Each fixed roller in a robot's track turns on an axle between two frame plates. The axle comes in two equal halves, one from each side; design the half.

Distances are from the roller's middle, along the axle.

- Two 6202 bearings, 15 mm bore, are pressed in the roller, with outer faces at ±19 mm. Their inner rings are 21.4 mm outside and stand still.
- The plates' inner faces are at ±36.24 mm. They are 4.76 mm thick, with 12.2 mm holes.
- One M8 bolt runs through everything and also holds the frame together. Its force must not reach the bearings.
- The roller must turn freely, without noticeable side play.
- Load: 970 N on the roller.
- Wet and gritty. 2,000 a year.

With 2,000 a year and only round steps, this is a bar-turning job in free-cutting steel, plated with zinc.

The two halves butt in the middle of the roller, and their collars press on the plates. The bolt's force goes plate, half, half, plate, and misses the bearings. The collars start 19.2 mm from the middle, so the bearings keep 0.2 mm of float at each end.

The seat is 14.98 mm, a sliding fit for rings that don't turn. The collar is 20.06 mm, below the 21.4 mm of the inner ring, so it never touches the seal. A 12 mm pilot, 4 mm long, locates the axle in the plate. It is shorter than the plate is thick, so the bolt clamps the plate.

Each bearing carries 485 N, 22.7 mm from the plate: 11 Nm, or 37 MPa in the 15 mm seat with its 8.5 mm bore. With 15 kN in the bolt, the butt joint stays shut up to about 38 Nm.

The part in CadQuery (millimetres):

```python
"""Half axle."""

import cadquery as cq

T_PLATE = 4.76
CLEAR = {3: 3.4, 4: 4.5, 5: 5.5, 6: 6.6, 8: 8.5, 12: 13}  # clearance hole of each thread
LEAD_IN = 0.5
ROLLER_W = 38
ROLLER_BEARING = (15, 35, 11, 21.4)
COLLAR_D = 20
PILOT_D = 12
PILOT_L = 4
SLIDING_FIT, END_FLOAT = 0.02, 0.2  # play of the rings that stand still: on the diameter, and at each end
SPIGOT_D = ROLLER_BEARING[0] - SLIDING_FIT
SPIGOT_L = ROLLER_W / 2 + END_FLOAT
FRAME_W = 82
FRAME_GAP = FRAME_W - 2 * T_PLATE
AXLE_COLLAR_D = COLLAR_D + 0.06  # smaller than the outside of the bearing's inner ring


def half_section(points):
    """A turned piece's outline, as radius and height."""
    return cq.Workplane("XZ").polyline(points).close()


def axle_end(collar_d, shoulder, end):
    """From a collar to the end of its pilot, and into the bolt's hole."""
    collar, pilot, bore, c = collar_d / 2, PILOT_D / 2, CLEAR[8] / 2, LEAD_IN
    return [(collar, shoulder - c), (collar - c, shoulder), (pilot, shoulder), (pilot, end - c), (pilot - c, end), (bore + c, end), (bore, end - c)]


def half_axle(shoulder, end):
    """Two meet in the middle of a roller, so that the bolt's force does not go through the 6202 bearings."""
    seat, bore, c = SPIGOT_D / 2, CLEAR[8] / 2, LEAD_IN
    section = half_section([(bore, c), (bore + c, 0), (seat - c, 0), (seat, c), (seat, SPIGOT_L), (AXLE_COLLAR_D / 2, SPIGOT_L), *axle_end(AXLE_COLLAR_D, shoulder, end)])
    return section.revolve(360, (0, 0, 0), (0, 1, 0))


result = half_axle(FRAME_GAP / 2, FRAME_GAP / 2 + PILOT_L)
```
